We need the claw from which a small toy figure hangs. The user drops it over a cord, wire or rod up to 5 mm thick and lets go. It has to stay on and settle by itself, with no catch to work.

It swings freely on a 3.0 mm pin, which is the datum. The pin sits in a fork with a slot 3.1 mm wide. The slot's floor is 3.6 mm behind the pin and 5.5 mm wide, and its edges are the stops for the claw's flanks. Behind the floor the limb carries on as a 5.5 mm square bar. The claw should turn at least 95° either way without its tip striking that bar.

It hangs 0.28 N all day, and a playful tug reaches 10 N. Use is indoors. The shop has desktop filament printers and makes 50 a year.

With no catch allowed, the shape has to hold the line. The inside of the hook is 12.5 mm from the pin near the middle of its curve and 11.4 mm at the tip and throat. A loaded line therefore tends to slide to the middle and settle there. The mouth is 7 mm wide, which lets a 5 mm rod in.

I print the claw flat and solid in PLA, so each layer holds the whole hook. It is 2.5 mm thick for 0.3 mm play a side in the slot, and the eye is 3.3 mm.

The section where the hook leaves the shank is about 3.8 mm deep. At 10 N it sees about 9 MPa, against some 45 MPa along the layers, and a 0.4 mm radius eases the corner.

The shank is 5.5 mm wide, so its flanks meet the floor's edges at 105°. The blunt tip just clears the bar there.

The model, in CadQuery:

```python
"""Claw. Origin in the eye; the shank lies along +x and the hook curls back on the +y side."""

import cadquery as cq

BAR = 5.5  # square section of the limb's bar, width of the claw's shank
TONGUE = 2.5  # thickness of the claw
LEAD_IN = 0.3  # where the pin enters the eye
PUSH_PLAY, RUN_PLAY = 0.2, 0.3  # across the pin, between faces as printed
CHEEK_HOLE = 3.2  # the pin's round hole in the fork, on the -z side
PIN_D = CHEEK_HOLE - PUSH_PLAY  # the journal
EYE = PIN_D + RUN_PLAY  # running hole in the claw
CLAW_HEEL = (6.5, -BAR / 2)
CLAW_BACK = [(11, -1.4), (14.6, 0.4)]
CLAW_OUTSIDE = [(15.6, 2.6), (15.1, 5.2), (13.1, 7.6), (9.3, 9.6), (6.1, 10.3)]
CLAW_INSIDE = [(5.9, 9.8), (9.2, 8.3), (10.8, 6.2), (11.1, BAR / 2)]
HEEL_RADIUS = 10  # blends the shank into the hook's back
THROAT_RADIUS = 0.4  # where the hook leaves the shank, its most loaded place


def entry(piece, diameter):
    """The rim of a hole along z on the -z side, from which the pin comes."""
    rims = piece.faces("<Z").edges("%CIRCLE")
    return rims.filter(lambda rim: abs(rim.radius() - diameter / 2) < 0.01)


claw = (
    cq.Workplane("XY", origin=(0, 0, -TONGUE / 2))
    .moveTo(0, BAR / 2)
    .threePointArc((-BAR / 2, 0), (0, -BAR / 2))
    .lineTo(*CLAW_HEEL)
    .threePointArc(*CLAW_BACK)
    .spline(CLAW_OUTSIDE, includeCurrent=True)
    .tangentArcPoint(CLAW_INSIDE[0], relative=False)  # blunt tip, which all but closes on the limb's bar at the stop
    .spline(CLAW_INSIDE[1:], includeCurrent=True)
    .close()
    .extrude(TONGUE)
    .edges(cq.selectors.NearestToPointSelector((*CLAW_HEEL, 0)))
    .fillet(HEEL_RADIUS)
    .edges(cq.selectors.NearestToPointSelector((*CLAW_INSIDE[-1], 0)))
    .fillet(THROAT_RADIUS)
    .faces(">Z")
    .workplane(origin=(0, 0, 0))
    .hole(EYE)
)
claw = entry(claw, EYE).chamfer(LEAD_IN)

result = claw
```
